The front of an engraving machine has its controls above the door. A dark trim panel should frame them on the white 1.5 mm steel front.

Measure from the front's left edge and from the top of the door recess:
1. Two 22 mm panel switches at 100 and 202 across, 94 up. They clamp through panel and steel.
2. Three 3 mm indicator lamps at 425 across; 96, 107 and 118 up.
3. A display of 70 × 41 mm, its middle at 480 across, 113 up. Its glass stands 2.5 mm in front of the steel and should not be the first thing that gets knocked.
4. The front is 710 wide and 288 high here, with a shoulder of radius 110 at upper right. The recess below ends at 673 across, and its corner has radius 85.
5. Indoor use, wiped daily. 300 a year.

The display sets the thickness. Its glass stands 2.5 mm proud of the steel, so a 3 mm panel leaves it 0.5 mm below the surface, where a passing tool meets the panel first.

Dark acrylic sheet wipes clean, is coloured right through and needs no coating. The laser cuts outline and openings in one pass, with no tooling.

The panel is 675 × 105 mm. It starts at the front's left edge and ends about in line with the recess below. Its upper right corner has radius 90, between the recess's 85 and the shoulder's 110, so the three curves read as one family.

The openings follow the parts behind: 22.3 mm for the switches, 3.4 mm for the lamps, and 71 × 42 mm for the display, which leaves 0.5 mm all round. The flat back gives a wide area for adhesive, so no screws show.

The model, in CadQuery:

```python
"""Band.

x = 0 is the front's middle, 355 from its left edge. z = 0 is the ground, 697 below the top of the door recess.
y = 0 is the steel's outer face, and -y points toward the user.
"""

import cadquery as cq

HALF = 355
BAND_RIGHT, BAND_Z, BAND_R, BAND_T = 320, (740, 845), 90, 3
SWITCHES, SWITCH_D = [(-255, 791), (-153, 791)], 22
LCD_AT, LCD_SIZE = (125, 810), (70, 41)
LEDS = [(70, z) for z in (793, 804, 815)]


def front(y):
    return cq.Workplane("XZ", origin=(0, y, 0))


def control_openings(body, y):
    return (
        body.copyWorkplane(front(y))
        .pushPoints(SWITCHES)
        .hole(SWITCH_D + 0.3)
        .pushPoints(LEDS)
        .hole(3.4)
        .pushPoints([LCD_AT])
        .rect(LCD_SIZE[0] + 1, LCD_SIZE[1] + 1)
        .cutThruAll()
    )


band = (
    front(0)
    .moveTo(-HALF, BAND_Z[0])
    .lineTo(BAND_RIGHT, BAND_Z[0])
    .lineTo(BAND_RIGHT, BAND_Z[1])
    .lineTo(-HALF, BAND_Z[1])
    .close()
    .extrude(BAND_T)
    .edges("|Y and >X and >Z")
    .fillet(BAND_R)
)

result = control_openings(band, -BAND_T)
```
